This is the structural middle of a splash-proof servo, 20,000 a year. Datum: centre of its lower seam, z up, mm.

- Covers: 65.8 × 30, corners R3, seams at z 0 and 19.2, each sealed by a 0.8 rubber cord. 2.2 screws pass at (±29.9, ±12).
- Upper cover: 2 × 8 dowels at ±(26.2, −12); M2 screws at (−9.8, −11.9), (3.9, 11.9).
- Output bearing 19 × 6: (−20, 0), underside z 5.8, 865 N.
- Gear pins, 3 across: (−6.14, 3.91), (0, −6.4), lower ends z 6. An 18.1 wheel turns round the first and an 8.3 pinion round the second, both from z 12.3. A 21.8 wheel turns on the output bearing's axis from z 18.9.
- Bushes 4.5 × 3: (8.20, −4.51), (10.44, 3.14), tops z 21.2.
- Motor 24 × 20, making 8 W: (17.6, 0), face z 17.2, pilot 6, M2 screws 7.5 either side in y.
- Board: top z −3.6, M2 screws at (−11.5, ±6.6).

Gear axes must hold 0.03.

Gear axes held to 0.03 mm and 8 W of motor heat call for metal. I mill the part from 6061-T6 bar in two set-ups and anodise it. Every seat that locates a gear is cut from above in the first set-up, so no re-clamping error gets between them.

A well with its floor at z 11.8 takes the 18.1 mm wheel and the pinion, and the 21.8 mm wheel dips 0.3 mm into it. Below that floor, the bearing sits in an 18.98 mm press seat on a 1 mm ledge, and the pins press 5.8 mm deep into 2.98 mm holes.

The bushes stand above the motor, so a pad rises 2 mm over the upper seam. It gives them their full 3 mm and leaves 1 mm of metal under them. The motor's cradle is 24.6 mm across, which leaves 0.3 mm all round for heat paste, while a 6.02 mm hole centres its pilot.

Two 4.5 mm posts reach below the lower seam to the board. Grooves 1 mm wide and 0.6 mm deep squeeze the seam cords by a quarter.

The model, in CadQuery:

```python
"""Middle case. Here z = 0 is the servo's base, 9.6 below the brief's datum at the lower seam."""

import math
import cadquery as cq

CASE_L, CASE_W, CORNER_R = 65.8, 30, 3
LOW_SEAM = 9.6
HIGH_SEAM = 28.8
LEAD_IN, INSIDE_R = 0.3, 0.6
SEAL_INSET = 0.9
SEAL_GROOVE_W = 1
SEAL_GROOVE_H = 0.6
CORNER_SCREWS = [(sx * (CASE_L / 2 - CORNER_R), sy * (CASE_W / 2 - CORNER_R)) for sx in (-1, 1) for sy in (-1, 1)]
TOP_SCREWS = [(-9.8, -11.9), (3.9, 11.9)]
DOWELS, DOWEL_D, DOWEL_L = [(-26.2, 12), (26.2, -12)], 2, 8  # ISO 8734; they locate the gear cover on the middle case
SCREW_CLEAR_D = 2.4
MOTOR_HOLE_D = 2.2  # ISO 273 fine: the motor's screws clock its pins to the board
M2_D = 2
M2_CORE_D = 1.6
DOWEL_BOSS_D = 4.2
CASE_WALL, DECK_T, WELL_Z, WELL_FLOOR, SEAT_FLOOR = 1.8, 2, 21.4, 1.7, 1
CORNER_BOSS_R, CUTTER_R, ISLAND_W, CRADLE_D, CRADLE_WALL = 2.4, 2.1, 7, 24.6, 1.3
POSTS, POST_D = [(-11.5, side * 6.6) for side in (-1, 1)], 4.5  # they carry the board
M2_THREAD, M2_DRILL, DOWEL_DRILL = 5, 6, 4.8  # depths
PIN_PRESS, PIN_DRILL_D = 0.02, 2.7


class Gear:
    def __init__(self, module, teeth, shift):
        self.module, self.teeth, self.shift = module, teeth, shift


MOTOR_PINION, FIRST_WHEEL = Gear(0.3, 12, 0.5), Gear(0.3, 40, -0.5)
FIRST_PINION, SECOND_WHEEL = Gear(0.3, 10, 0.4), Gear(0.3, 43, -0.4)
SECOND_PINION, THIRD_WHEEL = Gear(0.4, 10, 0.4), Gear(0.4, 32, -0.4)
THIRD_PINION, FOURTH_WHEEL = Gear(0.6, 11, 0.4), Gear(0.6, 29, -0.4)
FOURTH_PINION, OUTPUT_WHEEL = Gear(0.8, 10, 0.4), Gear(0.8, 26, -0.4)
FINE_MESH_PLAY = 0.02  # on the centre distances of the three fine meshes


class Wheel:
    def __init__(self, face, bore, hub):  # hub: the height of its thrust face
        self.face, self.bore, self.hub = face, bore, hub


FIRST = Wheel(1.8, 2.4, 0.3)
SECOND = Wheel(2.6, 3.2, 0.3)
THIRD = Wheel(5.4, 5, 0)
END_FLOAT = 0.3
WHEEL_GAP = 0.6
PIN_D = 3
PIN_L = 30
PIN_END_ROOM = 0.7  # above each pin, so that the cover shuts over the longest that its standard allows


class Bush:
    def __init__(self, d, length, bore):
        self.d, self.length, self.bore = d, length, bore


PIN_BUSH = Bush(6, 3.6, 3.1)
SHAFT_BUSH = Bush(4.5, 3, 2.5)
BEARING_D = 19
BEARING_W = 6
SHIELD_D = 16
BEARING_PRESS = 0.02
MOTOR_PILOT = (6, 1.5)
MOTOR_SCREW_PITCH = 15
PILOT_PLAY = 0.02
BOARD_T = 1
BOARD_Z = 5


def polar(radius, degrees):
    return radius * math.cos(math.radians(degrees)), radius * math.sin(math.radians(degrees))


def heading(a, b):
    return math.degrees(math.atan2(b[1] - a[1], b[0] - a[0]))


def centres(pinion, wheel):
    return pinion.module * (pinion.teeth + wheel.teeth) / 2 + FINE_MESH_PLAY * (pinion.module < THIRD_PINION.module)


def axis_between(a, to_a, b, to_b):
    """The axis at these centre distances from a and b, left of the line from a to b."""
    span = math.dist(a, b)
    angle = math.degrees(math.acos((to_a**2 + span**2 - to_b**2) / (2 * to_a * span)))
    x, y = polar(to_a, heading(a, b) + angle)
    return a[0] + x, a[1] + y


OUTPUT_AT, THIRD_AT = (-20, 0), (0, -6.4)
MOTOR_AT, SECOND_HEADING = (17.6, 0), 13
FOURTH_AT = axis_between(OUTPUT_AT, centres(FOURTH_PINION, OUTPUT_WHEEL), THIRD_AT, centres(THIRD_PINION, FOURTH_WHEEL))
SECOND_AT = tuple(a + b for a, b in zip(THIRD_AT, polar(centres(SECOND_PINION, THIRD_WHEEL), SECOND_HEADING)))
FIRST_AT = axis_between(SECOND_AT, centres(FIRST_PINION, SECOND_WHEEL), MOTOR_AT, centres(MOTOR_PINION, FIRST_WHEEL))
MOTOR_SCREWS = [(MOTOR_AT[0], MOTOR_AT[1] + side * MOTOR_SCREW_PITCH / 2) for side in (-1, 1)]
BOARD_TOP = BOARD_Z + BOARD_T
DECK_Z = HIGH_SEAM - DECK_T
LOW_BEARING_Z = WELL_Z - BEARING_W
BOSS_Z, CEILING_Z = LOW_BEARING_Z - SEAT_FLOOR, WELL_Z - WELL_FLOOR  # of the board's room
ISLAND_TOP = DECK_Z + SEAT_FLOOR + SHAFT_BUSH.length
THIRD_WHEEL_Z = ISLAND_TOP + FIRST.hub + FIRST.face + WHEEL_GAP
SECOND_WHEEL_Z = THIRD_WHEEL_Z + THIRD.face + WHEEL_GAP
HIGH_BUSH_Z = SECOND_WHEEL_Z + SECOND.face + SECOND.hub + END_FLOAT
PIN_Z = HIGH_BUSH_Z + PIN_BUSH.length - PIN_END_ROOM - PIN_L


def case_block(z, height, inset=0):
    return (
        cq.Workplane("XY", origin=(0, 0, z))
        .rect(CASE_L - 2 * inset, CASE_W - 2 * inset)
        .extrude(height)
        .edges("|Z")
        .fillet(max(CORNER_R - inset, INSIDE_R))
    )


def seal_groove(z, height):
    return case_block(z, height, SEAL_INSET - SEAL_GROOVE_W / 2).cut(
        case_block(z, height, SEAL_INSET + SEAL_GROOVE_W / 2)
    )


def cylinders(points, d, z, height):
    """Upright cylinders from z; height is negative if they run downward."""
    return cq.Workplane("XY", origin=(0, 0, z)).pushPoints(points).circle(d / 2).extrude(height)


def seat(at, d, mouth_z, depth):
    """A parallel pocket with a lead-in; depth is negative if it runs downward."""
    way = math.copysign(1, depth)
    return (
        cq.Workplane("XZ")
        .polyline([(0, 0), (d / 2 + LEAD_IN, 0), (d / 2, way * LEAD_IN), (d / 2, depth), (0, depth)])
        .close()
        .revolve(360, (0, 0, 0), (0, 1, 0))
        .translate((*at, mouth_z))
    )


def island():
    """The raised pad on the deck that holds the lower bushes"""
    middle = [(a + b) / 2 for a, b in zip(SECOND_AT, FIRST_AT)]
    return (
        cq.Workplane("XY", origin=(0, 0, HIGH_SEAM))
        .center(*middle)
        .slot2D(math.dist(SECOND_AT, FIRST_AT) + ISLAND_W, ISLAND_W, heading(SECOND_AT, FIRST_AT))
        .extrude(ISLAND_TOP - HIGH_SEAM)
    )


def pocket(inside, top, depth, *bosses):
    """What the end mill reaches between the middle case's walls, from the point inside; each boss is a centre and a diameter."""
    reach = (
        cq.Workplane("XY", origin=(0, 0, top))
        .rect(CASE_L - 2 * (CASE_WALL + CUTTER_R), CASE_W - 2 * (CASE_WALL + CUTTER_R))
        .extrude(-depth)
        .cut(cylinders(CORNER_SCREWS, 2 * (CORNER_BOSS_R + CUTTER_R), top, -depth))
    )
    for at, d in bosses:
        reach = reach.cut(cylinders([at], d + 2 * CUTTER_R, top, -depth))
    return (
        reach.solids(cq.selectors.NearestToPointSelector((*inside, top - depth / 2)))
        .faces(">Z")
        .wires()
        .toPending()
        .offset2D(CUTTER_R)
        .extrude(-depth, combine=False)
    )


def gear_well():
    """The output wheel, the fourth wheel and the third pinion turn in it"""
    return pocket(
        OUTPUT_AT,
        HIGH_SEAM,
        HIGH_SEAM - WELL_Z,
        (MOTOR_AT, CRADLE_D + 2 * CRADLE_WALL),
        (SECOND_AT, ISLAND_W + 2 * LEAD_IN),
        *[(at, DOWEL_BOSS_D) for at in TOP_SCREWS + DOWELS],
    )


def board_pocket():
    """The middle case's share of the board's room"""
    return pocket(OUTPUT_AT, BOSS_Z, BOSS_Z)


def motor_pocket():
    """The deeper part of that room, beside the bosses of bearing, posts and pins"""
    tie = (THIRD_AT[0], THIRD_AT[1] - PIN_D)  # from the third pin's boss to the wall
    return pocket(
        MOTOR_AT,
        CEILING_Z,
        CEILING_Z,
        (OUTPUT_AT, BEARING_D + 2 * CASE_WALL),
        *[(at, PIN_D + 2 * CASE_WALL) for at in (FOURTH_AT, THIRD_AT, tie, *POSTS)],
    )


case = (
    case_block(LOW_SEAM, HIGH_SEAM - LOW_SEAM)
    .cut(seal_groove(LOW_SEAM, SEAL_GROOVE_H))
    .cut(seal_groove(HIGH_SEAM, -SEAL_GROOVE_H))
)

# Underneath: the board's room and posts, and the motor's cradle
case = (
    case.cut(board_pocket())
    .cut(motor_pocket())
    .union(cylinders(POSTS, POST_D, BOARD_TOP, BOSS_Z - BOARD_TOP))
    .cut(cylinders(POSTS, M2_D, BOARD_TOP, M2_THREAD))
    .cut(cylinders(POSTS, M2_CORE_D, BOARD_TOP, M2_DRILL))
    .cut(seat(MOTOR_AT, CRADLE_D, CEILING_Z, DECK_Z - CEILING_Z))
    .cut(seat(MOTOR_AT, MOTOR_PILOT[0] + PILOT_PLAY, DECK_Z, DECK_T))
)

# On top: the gears' well, the bearing's seat, and the seats of the lower bushes
case = (
    case.cut(gear_well())
    .cut(seat(OUTPUT_AT, BEARING_D - BEARING_PRESS, WELL_Z, -BEARING_W))
    .cut(cylinders([OUTPUT_AT], SHIELD_D, BOSS_Z, SEAT_FLOOR))
    .union(island())
)
for at in (SECOND_AT, FIRST_AT):
    case = case.cut(seat(at, SHAFT_BUSH.d, ISLAND_TOP, -SHAFT_BUSH.length))

# Reamed holes of pins and dowels, which stop where the reamer did
for at in (FOURTH_AT, THIRD_AT):
    case = case.cut(seat(at, PIN_D - PIN_PRESS, WELL_Z, PIN_Z - WELL_Z))
    case = case.cut(cylinders([at], PIN_DRILL_D, BOSS_Z, PIN_Z - BOSS_Z))
case = case.cut(cylinders(DOWELS, DOWEL_D, HIGH_SEAM, -DOWEL_L / 2))
case = case.cut(cylinders(DOWELS, M2_CORE_D, HIGH_SEAM, -DOWEL_DRILL))

# Screw holes
case = (
    case.cut(cylinders(CORNER_SCREWS, SCREW_CLEAR_D, HIGH_SEAM, LOW_SEAM - HIGH_SEAM))
    .cut(cylinders(MOTOR_SCREWS, MOTOR_HOLE_D, HIGH_SEAM, -DECK_T))
    .cut(cylinders(TOP_SCREWS, M2_D, HIGH_SEAM, -M2_THREAD))
    .cut(cylinders(TOP_SCREWS, M2_CORE_D, HIGH_SEAM, -M2_DRILL))
)

result = case
```
